- Leads the air from an inlet in an aircraft's engine cowl to the coolant radiator, so that none slips past.
- Datum: the radiator's front face, and its lower edge.
- Radiator: 380 mm wide, 100 mm high, corners of 44 mm. It moves with the engine by about 3 mm.
- Inlet: 270 mm wide and 86 mm high with 36 mm corners, on the same middle. Its lower edge is 12 mm above the datum. The cowl curves, so the opening lies about 50 to 80 mm ahead.
- Cowl: aluminium of 1 mm, inside surface supplied. The duct stays in it when the cowl comes off forward.
- Load: ram air, about 1 kPa. Rain and grit.
- Two engines on each aircraft, 24 a year.

The front edge must follow a curved cowl, and the passage changes section within 80 mm. Printing in PA12 makes that in one piece with no mould, which suits 24 a year. The wall is 2 mm, but only 1.2 mm in the sides of the flare, which lean by 54°. That still prints, and is ample for 1 kPa.

The duct is bonded to the cowl, so it must not touch the radiator. It ends 8 mm ahead of it, which leaves 5 mm when the engine moves by 3. But the gap is about 820 mm round, so left open it would let air out through 65 cm² beside the radiator, 30% of the inlet's 221 cm². So the radiator's designer is asked for a frame of soft silicone sponge 12 mm thick, glued on the radiator's front face, for the duct to press on: 380 by 100 mm outside with corners of 44 mm, 340 by 80 mm inside with corners of 34 mm. Until that is on the radiator, the duct misses the need that no air slips past. The duct's rear end is 88 mm high inside, on the radiator's middle, so its edge has 4 mm of sponge above and below it, and stays on it when the engine moves by 3. At 96 mm it would lie on the sponge's rim, and slip off. The sponge stays squeezed, by 7 to 1 mm, while the gap goes from 5 to 11 mm, so no air slips past. It will rub, and is renewed when worn. It also covers the radiator's rim: 72% of the face stays open, where a rear end of 96 mm without the sponge would feed 90%. So the coolant's temperature must be checked on the first engine run.

At the front the passage is 1 mm larger all round than the inlet, so no step faces the air. It keeps that section until the last 30 mm, then flares to 354 by 88 mm, to land on the sponge. The sides open by 41 mm in those 30 mm. That is too steep for the air to follow, so the radiator's outer ends will get less. This is the price of the short cowl.

The model, in CadQuery:

```python
"""Radiator duct. Is bonded into the cowl's nose bowl, and leads the air of its inlet to the radiator; it stands clear of that, as the engine moves, and presses on the sponge that is to be glued there.
x runs aft from the aircraft's nose, z up from the ground, and y = 0 is the engine's middle plane. The brief's datum lies at x = 1458, z = 980."""

import math
import cadquery as cq

UP = 1
DOWN = -1
BOND = 0.1
DRAFT = 2.0  # of every shell at its seam
NACELLE = [(1378, 135, 1075, 1332, 2.0, 2.0), (1395, 200, 1000, 1345, 2.3, 2.3), (1440, 258, 930, 1358, 2.5, 2.5), (1510, 294, 888, 1368, 2.6, 2.6),
           (1620, 314, 868, 1374, 2.6, 2.6), (1800, 316, 866, 1374, 2.6, 2.6), (2040, 288, 886, 1366, 2.4, 2.4), (2300, 228, 940, 1346, 2.2, 2.2),
           (2550, 150, 1016, 1310, 2.0, 2.0), (2750, 80, 1088, 1256, 2.0, 2.0), (2850, 42, 1124, 1212, 2.0, 2.0), (2900, 14, 1148, 1178, 2.0, 2.0)]
NACELLE_SEAM = [(1378, 1200), (1570, 1130), (2780, 1130), (2900, 1163)]
BOWL_END = 1570
COWL_WALL = 1.0


def sin(a): return math.sin(math.radians(a))


def cos(a): return math.cos(math.radians(a))


def tan(a): return math.tan(math.radians(a))


def steps(a, b, n): return [a + (b - a) * k / (n - 1) for k in range(n)]


def fair(xs, ys):
    """The batten through these points: a natural cubic spline."""
    h = [b - a for a, b in zip(xs, xs[1:])]
    rate = [(b - a) / d for a, b, d in zip(ys, ys[1:], h)]
    lead, bend = [0.0], [0.0]
    for k in range(1, len(h)):
        pivot = 2 * (h[k - 1] + h[k]) - h[k - 1] * lead[-1]
        lead.append(h[k] / pivot)
        bend.append((6 * (rate[k] - rate[k - 1]) - h[k - 1] * bend[-1]) / pivot)
    bend.append(0.0)
    for k in range(len(h) - 1, 0, -1):
        bend[k] -= lead[k] * bend[k + 1]

    def value(x):
        k = max((i for i in range(len(h)) if xs[i] <= x), default=0)
        t = (x - xs[k]) / h[k]
        return ys[k] + t * h[k] * rate[k] - h[k] ** 2 * t * (1 - t) * ((2 - t) * bend[k] + (1 + t) * bend[k + 1]) / 6
    return value


def kinked(points, blend):
    """Straight lines through these points, their corners rounded over blend to each side."""
    rates = [(b[1] - a[1]) / (b[0] - a[0]) for a, b in zip(points, points[1:])]
    ramp = lambda d: max(d, 0) if abs(d) >= blend else (d + blend) ** 2 / (4 * blend)
    return lambda x: points[0][1] + rates[0] * (x - points[0][0]) + sum((q - p) * ramp(x - c[0]) for p, q, c in zip(rates, rates[1:], points[1:]))


class Pod:
    """A streamlined body along x, as an upper and a lower surface that meet at its widest line."""

    def __init__(self, rows, seam, start):
        self.stretch = lambda x: math.sqrt(max(x - start, 0))
        self.start, self.seam = start, seam
        self.sizes = [fair([self.stretch(r[0]) for r in rows], [r[k] for r in rows]) for k in range(1, 6)]

    def point(self, side, x, u):
        width, belly, back, above, below = (size(self.stretch(x)) for size in self.sizes)
        mid, n = self.seam(x), above if side == UP else below
        rise = (back if side == UP else belly) - mid
        c, s = cos(180 * u), abs(sin(180 * u))
        r = (abs(c) ** n + s ** n) ** (-1 / n)
        y = (width - tan(DRAFT) * abs(rise) * r * s) * r * c
        return cq.Vector(x, y, mid + rise * r * s)

    def at(self, side, x, u):
        edge = min(max(u, 0), 1)
        if u == edge:
            return self.point(side, x, u)
        step = math.copysign(1e-4, u - edge)
        rim = self.point(side, x, edge)
        return rim + (rim - self.point(side, x, edge - step)) * ((u - edge) / step)

    def normal(self, side, x, u):
        across = lambda v: (self.at(side, x + 0.01, v) - self.at(side, x - 0.01, v)).cross(self.at(side, x, v + 1e-4) - self.at(side, x, v - 1e-4)).normalized()
        return across(u) * math.copysign(1, across(0.5).z * side)

    def inset(self, side, x, u, depth):
        """The point that lies depth under the surface, in the section at x."""
        start, point = x, self.at(side, x, u)
        for _ in range(4):
            point = self.at(side, start, u) - self.normal(side, start, u) * depth
            start += x - point.x
        return cq.Vector(x, point.y, point.z)

    def closed(self, stations, depth):
        """The whole body through these stations."""
        wires = []
        for x in stations:
            rims = [cq.Vector(x, self.inset(UP, x, u, depth).y, self.seam(x)) for u in (0, 1)]
            edges = []
            for side in (UP, DOWN):
                points = [rims[0], *(self.inset(side, x, u, depth) for u in steps(0, 1, 17)[1:-1]), rims[1]]
                ways = [(self.inset(side, x, u + 1e-3, depth) - self.inset(side, x, u - 1e-3, depth)) * (500 / 16) for u in (0, 1)]
                edges.append(cq.Edge.makeSpline(points, tangents=ways, parameters=list(range(17)), scale=False))
            wires.append(cq.Wire.assembleEdges(edges))
        return cq.Solid.makeLoft(wires)

    def stations(self, x0, x1, count):
        return [self.start + v * v for v in steps(self.stretch(x0), self.stretch(x1), count)]


BOWL = Pod(NACELLE, kinked(NACELLE_SEAM, 60), NACELLE[0][0] - 12)

half, low, high, r = 135, 992, 1078, 36  # half width, bottom, top, corner of the inlet
rear, thickness, wide, bottom, top, rounded = 1498, 40, 190, 980, 1080, 44  # the radiator
end = rear - thickness - 8


def section(x, a, b, c, corner):
    """A rounded rectangle across x, of half width a, from b up to c."""
    return cq.Sketch().rect(2 * a, c - b).vertices().fillet(corner).moved(cq.Location((0, (b + c) / 2, x)))


def passage(grow, past):
    sections = [section(x, a + grow, b - grow, c + grow, corner + grow) for x, a, b, c, corner in (
        (NACELLE[0][0] - 5 - past, half, low, high, r),
        (end - 30, half, low, high, r),
        (end + past, wide - 14, bottom + 7, top - 7, rounded - 6))]  # the rear edge lands on the radiator's sponge
    return cq.Workplane("YZ").placeSketch(*sections).loft(ruled=True, clean=False)


result = (
    passage(3, 0)
    .cut(passage(1, 0.01), clean=False)
    .intersect(cq.Workplane(obj=BOWL.closed(BOWL.stations(NACELLE[0][0] + 2, BOWL_END + 40, 20), COWL_WALL + BOND)), clean=False)
)
```
